Lower half of a robotic mower's rainproof (IPX4) housing. Millimetres: x forward, y left, z up from the ground under the rear axle.

- Lid at z 160: 5 mm foam cord, lid tongue 2.4 deep; 4.2 mm screws at x, ±y: 407, 36; 290, 194; 224, 159; 150, 124; 89, 148; 48, 184; -86, 184; -156, 42.
- Wheel drives: upright pads at y ±172.2, axle z 123, gearbox 42 across, screws ±29 along, ±18 up.
- Casters at 367, ±161: two 22 x 7 bearings each, within z 106 to 143; 70 N, 35 off axis.
- Height drive: screws at x 114 and 170, y ±53, seat z 129.
- Cutter cup, 76 across, slides through the floor at 230, 0; bellows bore 136. Its disc, 240 across, rises to z 87.
- Battery 139 x 38, centre -28, 0, base z 72; holder screws at x -62 and 6, y ±32, z 92.
- Upright boards: 200 wide at x -124; 76 at 232, 58; 70 at x 378.
- Tail vent 29 across, z 128; switch cut-out 19 x 12.7 at -85, -75.
- 20,000 yearly.

So many seats in one dry box call for a single moulding. PC-ABS is tough and holds its shape; walls are 3.2 mm with 1 degree of draft.

The floor has two levels. At the rear it drops to z 66 to take the battery low down. In front it rises to z 114, which leaves room for the disc beneath. A collar under the front floor takes the bellows.

The rim carries a groove 6 mm deep. With the lid's tongue in it, the 5 mm cord is squeezed to 3.6 mm, or 28%.

Each caster boss stands outside the seal, so its bearings need no sealing to the box. Their centres are 30 mm apart, so 70 N at 35 mm gives 82 N on each. Three ribs tie the boss to the wall.

Boards drop into slotted posts, and a low fence locates the battery.

The mould opens vertically. Only the two drive pads and the vent face sideways, so it needs three slides.

The part in build123d (millimetres):

```python
"""Lower chassis."""

import math
from functools import cache
from build123d import *

SIDES = (1, -1)  # left, right
PILOT, CLEAR, BOSS, PILOT_DEPTH = 3.35, 4.6, 8.4, 17
SMALL_PILOT = 2.3
SMALL_BOSS = 6
PIN_DRAFT, SEAT_LAND = 0.6, 7.5
BEARING_GRIP = 0.2
COVE, THIN_COVE, ROOT = 1.6, 1, 0.8
WALL, DRAFT, CORNER = 3.2, 1, 18
RIM_Z, FRONT_FLOOR, REAR_FLOOR, SIDE_Y, TAIL_X = 160, 114, 66, 172, -144
CHASSIS_PLAN = [(395, 68), (335, 118), (328, 182), (250, 182), (212, 112), (95, 112), (62, SIDE_Y), (-100, SIDE_Y), (TAIL_X, 118)]
FLOOR_LINE = [(-150, 100), (-120, REAR_FLOOR), (76, REAR_FLOOR), (96, FRONT_FLOOR), (410, FRONT_FLOOR)]
RIM_LUGS = [(407, 36), (290, 194), (224, 159), (150, 124), (89, 148), (48, 184), (-86, 184), (-156, 42)]
GROOVE = 5.6
GROOVE_DEPTH = 6
FLANGE = 8
VENT_Z, VENT_D, VENT_EARS = 128, 29, 21.5
SWITCH_AT = (-85, -75)
HANDLE = (-127, -106, 50, 88)  # finger recess under the tail: from, to, half its width, its roof
BATTERY = (139, 38, 80)
BATTERY_AT = (-28, 0, 72)
BATTERY_FOOT = 92
BATTERY_SCREWS = [(x, y) for x in (-62, 6) for y in (32, -32)]
MAIN_BOARD = ((-124, 0, 92), (1, 0, 0), 200, 106, 18)
LIGHT_BOARD = ((232, 58, 122), (0, 1, 0), 76, 58, 16)
LOOP_BOARD = ((378, 0, 122), (-1, 0, 0), 70, 36, 14)
WHEEL_R = 123
PAD_Y = 172.2
HOLDER = (76, 55)
HOLDER_SCREWS = [(x, y) for x in (29, -29) for y in (18, -18)]
GEARBOX_D = 42
CASTER_X = 367
CASTER_Y = 161
SWIVEL_SPAN = (106, 143)
SPINDLE_X = 230
COLLAR_D = 136
BASE_Z = 129
TOWER_SCREWS = [(x, y) for x in (114, 170) for y in (53, -53)]
CUT, KEEP = Mode.SUBTRACT, Mode.INTERSECT


def both(points):
    """The places on the left, and their mirror images."""
    return [*points, *((x, -y, *rest) for x, y, *rest in reversed(points) if y)]


def rect(x0, x1, y0, y1):
    return [(x1, y0), (x1, y1), (x0, y1), (x0, y0)]


def outline(points, radius=0, grow=0):
    """An anticlockwise polygon with round corners, grown all round."""
    ring = [Vector(p) for p in points]
    if sum(a.cross(b).Z for a, b in zip(ring, ring[1:] + ring[:1])) < 0:
        ring.reverse()
    corners = []
    for a, p, b in zip(ring[-1:] + ring[:-1], ring, ring[1:] + ring[:1]):
        u, v = (p - a).normalized(), (b - p).normalized()
        turn, out = math.atan2(u.cross(v).Z, u.dot(v)), Vector(u.Y + v.Y, -u.X - v.X).normalized()
        tip, r = p + out * (grow / math.cos(turn / 2)), radius and radius + grow * math.copysign(1, turn)
        reach = r * abs(math.tan(turn / 2))
        corners.append((tip - u * reach, tip - out * math.copysign(r / math.cos(turn / 2) - r, turn), tip + v * reach))
    edges = []
    for corner, following in zip(corners, corners[1:] + corners[:1]):
        edges += [Edge.make_three_point_arc(*corner)] if radius else []
        edges.append(Edge.make_line(corner[2], following[0]))
    return Face(Wire(edges))


def drafted(face, z0, z1, draft):
    """The face extruded from z0 to z1, narrowing on the way."""
    solid = extrude(face, abs(z1 - z0), dir=(0, 0, 1), taper=draft, mode=Mode.PRIVATE).solid()
    return Pos(0, 0, z0) * (solid if (z1 > z0) == (solid.center().Z > 0) else solid.mirror(Plane.XY))


def prism(points, z0, z1, radius=0, grow=0, draft=DRAFT, edge=0, mode=Mode.ADD):
    """A drafted extrusion of an outline; edge rounds its far end."""
    solid = drafted(outline(points, radius, grow), z0, z1, draft)
    add(solid.fillet(edge, solid.edges().group_by(Axis.Z)[-1 if z1 > z0 else 0]) if edge else solid, mode=mode)


def fence(points, z0, z1, radius, thick, mode=Mode.ADD):
    """A rib round an outline, drafted on both sides."""
    lean = abs(z1 - z0) * math.tan(math.radians(0.7))
    add(drafted(outline(points, radius, thick), z0, z1, 0.7).cut(drafted(outline(points, radius, lean), z1, z0, 0.7)), mode=mode)


def turned(*profile, fillets=(), mode=Mode.ADD):
    """A revolve of (r, z) points about Z; fillets: (point's number, radius)."""
    with BuildSketch(Plane.YZ) as section:
        Polygon(*profile, align=None)
        for k, radius in fillets:
            fillet(section.vertices().sort_by_distance((*profile[k], 0))[0], radius)
    add(revolve(section.sketch, Axis.Z, mode=Mode.PRIVATE), mode=mode)


def post(d, z0, z1, draft=0.0, mode=Mode.ADD):
    """A pin or boss, d across at z0, that narrows toward z1."""
    turned((0, z0), (d / 2, z0), (d / 2 - abs(z1 - z0) * math.tan(math.radians(draft)), z1), (0, z1), mode=mode)


def bore(d, z0, z1, draft=0.0):
    post(d, z0, z1, draft, CUT)


def seat(d, mouth, floor, lead=0.5):
    """A bearing seat or socket: a lead-in, draft where it is deep, and a straight land."""
    way, taper = math.copysign(1, floor - mouth), abs(floor - mouth) - lead - SEAT_LAND
    ease = [(d / 2 + taper * math.tan(math.radians(2)), mouth + way * lead), (d / 2, floor - way * SEAT_LAND)] if taper > 0.2 else [(d / 2, mouth + way * lead)]
    turned((0, mouth), (ease[0][0] + lead, mouth), *ease, (d / 2, floor), (0, floor), mode=CUT)


def boss(top, root, small=False):
    """A screw boss that widens from its face to its root."""
    post(SMALL_BOSS if small else BOSS, top, root, -1)


def pilot(mouth, floor, small=False, mode=CUT):
    """The hole in which a screw forms its thread."""
    post(SMALL_PILOT if small else PILOT, mouth, floor, PIN_DRAFT, mode)


def feet(part, z, way=1):
    """The sharp corners in which walls, ribs and bosses rise from a level face at height z (way -1: hang from it)."""
    floors = [face for face in part.faces().filter_by(Plane.XY) if abs(face.center().Z - z) < 0.01 and face.normal_at().Z * way > 0]
    walls = {edge: face for face in part.faces() if face not in floors for edge in face.edges()}
    facing = [(floor, edge, walls[edge].normal_at(edge @ 0.5)) for floor in floors for edge in floor.edges() if edge in walls]
    return [edge for floor, edge, out in facing if abs(out.Z) < 0.9 and floor.is_inside(edge @ 0.5 + Vector(out.X, out.Y) * 0.05)]


def sideways(points, half, mode=Mode.ADD):
    """A side view (x, z), or a face drawn as one, extruded to both sides."""
    face = points if isinstance(points, Face) else outline(points)
    add(extrude(Plane.XZ * face, half, both=True, mode=Mode.PRIVATE), mode=mode)


def offset_line(points, by):
    """An open line of (x, z) points moved to its left."""
    run = [Vector(p) for p in points]
    normals = [Vector(a.Y - b.Y, b.X - a.X).normalized() for a, b in zip(run, run[1:])]
    moved = [p + (m + n) * (by / (1 + m.dot(n))) for p, m, n in zip(run, normals[:1] + normals, normals + normals[-1:])]
    return [(p.X, p.Y) for p in moved]


PLAN = both(CHASSIS_PLAN)
FLANGE_Z = RIM_Z - GROOVE_DEPTH - 2.8


def board_floor(board):
    """A place on the floor plan under an upright board: x along it."""
    return Location(Plane((*board[0][:2], 0), x_dir=Vector(0, 0, 1).cross(Vector(board[1]))))


def axle_place(side, y):
    """On the rear axle, z outward and y up."""
    return Location(Plane((0, side * y, WHEEL_R), x_dir=(-side, 0, 0), z_dir=(0, side, 0)))


VENT = Location(Plane((TAIL_X, 0, VENT_Z), x_dir=(0, 1, 0), z_dir=(-1, 0, 0)))


@cache
def tub(inset):
    """The lower chassis' outside, or the room in it."""
    with BuildPart() as body:
        prism(PLAN, RIM_Z, REAR_FLOOR - 5, CORNER, grow=-inset)
        floor = offset_line(FLOOR_LINE, inset)
        with BuildSketch() as side:
            Polygon(*floor, (floor[-1][0], RIM_Z + 5), (floor[0][0], RIM_Z + 5), align=None)
            for k, radius in ((1, 14 - inset), (2, 12 - inset), (3, 5 + inset)):
                fillet(side.vertices().sort_by_distance((*floor[k], 0))[0], radius)
        sideways(side.face(), 200, KEEP)
        underside = body.faces().filter_by(lambda face: face.normal_at().Z < -0.1)
        fillet([edge for face in underside for edge in face.edges() if sum(edge in other.edges() for other in underside) == 1], COVE + WALL - inset)
        x0, x1, half, roof = HANDLE
        prism(rect(x0, x1, -half, half), REAR_FLOOR - 5, roof + inset, 5, grow=inset, edge=COVE + inset, mode=CUT)
        fillet(body.edges(Select.NEW), COVE + WALL - inset)
    return body.part


@cache
def lower_tub():
    """The lower chassis without what its slides form."""
    floor, rear = FRONT_FLOOR + WALL, REAR_FLOOR + WALL
    with BuildPart() as fittings:
        with Locations((SPINDLE_X, 0)):
            turned((40.5, FRONT_FLOOR + 1), (44, FRONT_FLOOR + 1), (43.5, 134), (41, 134))
        with Locations(*TOWER_SCREWS):
            boss(BASE_Z, FRONT_FLOOR + 1)
        with Locations(*BATTERY_SCREWS):
            boss(BATTERY_FOOT, REAR_FLOOR + 1)
        length, width, _height = BATTERY
        with Locations(BATTERY_AT[:2]):
            fence(rect(-length / 2 - 0.2, length / 2 + 0.2, -width / 2 - 0.2, width / 2 + 0.2), REAR_FLOOR + 1, 84, 1, 2.4)
            with GridLocations(50, 0, 3, 1):
                prism(rect(-1, 1, -width / 2 - 1, width / 2 + 1), REAR_FLOOR + 1, BATTERY_AT[2])
        for board, base in ((MAIN_BOARD, REAR_FLOOR + 1), (LIGHT_BOARD, FRONT_FLOOR + 1), (LOOP_BOARD, FRONT_FLOOR + 1)):
            foot, _facing, width, _height, grip = board
            for side in SIDES:
                with Locations(board_floor(board) * Rot(0, 0, 90 - 90 * side)):
                    prism(rect(width / 2 - 3.5, width / 2 + 3.2, -3.8, 3.8), base, foot[2] + grip, draft=0.6)
                    prism(rect(width / 2 - 6, width / 2 + 0.6, -1.35, 1.35), foot[2] + grip + 1, foot[2], draft=math.degrees(math.atan(0.45 / (grip + 1))), mode=CUT)
        for x, y, base in ((330, 70, floor), (260, 92, floor), (130, 88, floor), (40, 70, rear), (-70, 66, rear), (130, -88, floor), (40, -70, rear)):  # posts for cable ties
            prism(rect(x - 5, x + 5, y - 1.7, y + 1.7), base - 1, base + 28, draft=0.7)
        for y in (-130, -100, 100, 130):  # floor ribs
            prism(rect(-100, 60, y - 1.2, y + 1.2), REAR_FLOOR + 1, rear + 12)
        for x in (300, 325):
            prism(rect(x - 1.2, x + 1.2, -60, 60), FRONT_FLOOR + 1, floor + 9)
        add(tub(0.9), mode=KEEP)
    with BuildPart() as ears:
        rib_foot = floor + 2
        prism(PLAN, RIM_Z, rib_foot, CORNER, grow=-0.1)
        for side in SIDES:
            with Locations((CASTER_X, side * CASTER_Y)):
                turned((0, SWIVEL_SPAN[0]), (13.8, SWIVEL_SPAN[0]), (14.7, RIM_Z), (0, RIM_Z))
                for angle in (167, 204, 246):
                    with Locations(Rot(0, 0, side * angle)):
                        prism(rect(12, 70, -2, 2), RIM_Z, rib_foot, draft=0.7)
                    fillet(ears.edges(Select.NEW).filter_by_position(Axis.Z, rib_foot + 1, RIM_Z - 1), COVE)
                bore(39, RIM_Z, SWIVEL_SPAN[1], 15)
        add(tub(WALL / 2), mode=CUT)
    with BuildPart() as chassis:
        add(tub(0))
        prism(PLAN, RIM_Z, FLANGE_Z, CORNER, grow=FLANGE)
        fillet(feet(chassis, FLANGE_Z, -1), COVE)
        with Locations(*both(RIM_LUGS)):
            post(10.4, RIM_Z, RIM_Z - PILOT_DEPTH - 2, 1.5)
        add(ears.part)
        add(tub(WALL), mode=CUT)
        add(fittings.part)
        fillet(feet(chassis, floor) + feet(chassis, rear), ROOT)
        add(drafted(outline(PLAN, CORNER, GROOVE), RIM_Z, RIM_Z - GROOVE_DEPTH, 1).cut(drafted(outline(PLAN, CORNER, 0.1), RIM_Z - GROOVE_DEPTH, RIM_Z, 1)), mode=CUT)
        fillet(feet(chassis, RIM_Z - GROOVE_DEPTH), THIN_COVE)
        with Locations((SPINDLE_X, 0)):
            turned((COLLAR_D / 2 - 2.6, FRONT_FLOOR + 1), (COLLAR_D / 2 + 0.1, FRONT_FLOOR + 1), (COLLAR_D / 2, FRONT_FLOOR - 6), (COLLAR_D / 2 - 2.4, FRONT_FLOOR - 6))
            fillet([edge for edge in feet(chassis, FRONT_FLOOR, -1) if edge.geom_type == GeomType.CIRCLE and edge.is_closed], ROOT)
            bore(82.1, 135, FRONT_FLOOR - 1, 1.6)
        with Locations(*both(RIM_LUGS)):
            pilot(RIM_Z, RIM_Z - PILOT_DEPTH)
        with Locations(*TOWER_SCREWS):
            pilot(BASE_Z, FRONT_FLOOR + 1.5)
        with Locations(*BATTERY_SCREWS):
            pilot(BATTERY_FOOT, rear)
        with Locations(*both([(CASTER_X, CASTER_Y)])):
            low, high = SWIVEL_SPAN
            seat(22 - BEARING_GRIP, low, low + 7)
            seat(22 - BEARING_GRIP, high, high - 7)
            bore(20, low, high, 0.7)
        with Locations(SWITCH_AT):
            prism(rect(-9.5, 9.5, -6.35, 6.35), rear, REAR_FLOOR, grow=0.04, mode=CUT)
    return chassis.part


with BuildPart() as chassis:
    add(lower_tub())
    for side in SIDES:
        with Locations(axle_place(side, PAD_Y)):
            prism(rect(-HOLDER[0] / 2 - 1, HOLDER[0] / 2 + 1, -HOLDER[1] / 2 - 1, HOLDER[1] / 2 + 1.5), -2.5, 0, draft=0)
            bore(GEARBOX_D + 1.8, 1, -6, 2)
            with Locations(*HOLDER_SCREWS):
                bore(CLEAR + 0.3, 1, -6, 2)
    with Locations(VENT):
        post(VENT_D + 4, -2, 1.5, 2)
        bore(VENT_D + 0.2, 1.5, 0.5)
        bore(VENT_D - 8, 1, -5, 1)
        with Locations(*[(side * VENT_EARS, 0) for side in SIDES]):
            post(7, -2, 6, 1)
            pilot(6, -2, small=True)

result = chassis.part
```
